A mower's outer shell stands on four rubber posts, each topped by a steel ball stud. This part keeps the shell on the ball.

Datum: the centre of the ball, z upward.
- Ball 13 mm across, on a neck of 6.4 mm. The stud's collar begins 9 mm below the centre.
- The shell has two screw bosses, 14 mm to each side, with their faces at z = 6.6, for 3.9 mm screws. A rib of the shell between them rests on the ball and carries the weight.
- The post leans up to 8° when the mower bumps into something.
- Turned upside down, the shell pulls on each ball with 6 N.
- Service: a firm pull by hand takes the shell off, a push puts it back, for years.
- Outdoors, from frost to hot sun.

With four in each mower, we need 80,000 a year.

The ball has to pass a lip smaller than itself, and the lip must spring back every time. At 11.4 mm the opening stretches by 1.6 mm for a 13 mm ball, or 14%. A rigid plastic would crack or stay wide, so the part is moulded in TPU.

Inside, the cup is 13.2 mm across, which leaves the ball free to turn as the post leans. The lip lies 3.3 to 3.9 mm below the centre, just under the ball's curve. Below it the mouth opens to 14 mm, guides the ball in and clears the leaning neck. The barrel ends 6 mm below the centre, 3 mm above the stud's collar.

The cup is open on top, so the shell's rib reaches the ball and the soft part carries no weight. A 3 mm flange, 38 mm long, has a 4.5 mm hole at each screw.

Two cores meet at the lip, so the undercut needs no slide.

The part in CadQuery (millimetres):

```python
"""Post socket. Its origin is the centre of the stud's ball, which pops in past its lip."""

import cadquery as cq

WALL = 3
DRAFT = 1.5
FINE_DRAFT = 0.6
CLEAR_D = 4.5
POST_PITCH = 28
POST_BALL_D = 13
SOCKET_TOP = POST_BALL_D / 2 + 0.1

r, end = POST_BALL_D / 2 + 0.1, POST_PITCH / 2 + 5

outline = (
    cq.Sketch()
    .polygon([(-end, -4.5), (0, -12), (end, -4.5), (end, 4.5), (0, 12), (-end, 4.5), (-end, -4.5)])
    .vertices("<X or >X")
    .fillet(4)
    .reset()
    .vertices("<Y or >Y")
    .fillet(12)
    .reset()
)
plate = cq.Workplane("XY", origin=(0, 0, SOCKET_TOP)).placeSketch(outline).extrude(-WALL, taper=DRAFT)

boss = (
    cq.Workplane("XY", origin=(0, 0, -6))
    .circle(r + 2.5)
    .extrude(SOCKET_TOP - WALL + 6, taper=-FINE_DRAFT)
)

cavity = (
    cq.Workplane("XZ")
    .polyline([
        (0, SOCKET_TOP),
        (r + 0.2, SOCKET_TOP),
        (r, -1),
        (r - 0.9, -3.3),
        (r - 0.9, -3.9),
        (r + 0.4, -6),
        (0, -6),
    ])
    .close()
    .revolve(360, (0, 0), (0, 1))
)

result = (
    plate.union(boss)
    .cut(cavity)
    .faces(">Z")
    .workplane(origin=(0, 0, SOCKET_TOP))
    .pushPoints([(POST_PITCH / 2, 0), (-POST_PITCH / 2, 0)])
    .hole(CLEAR_D, WALL)
)
```
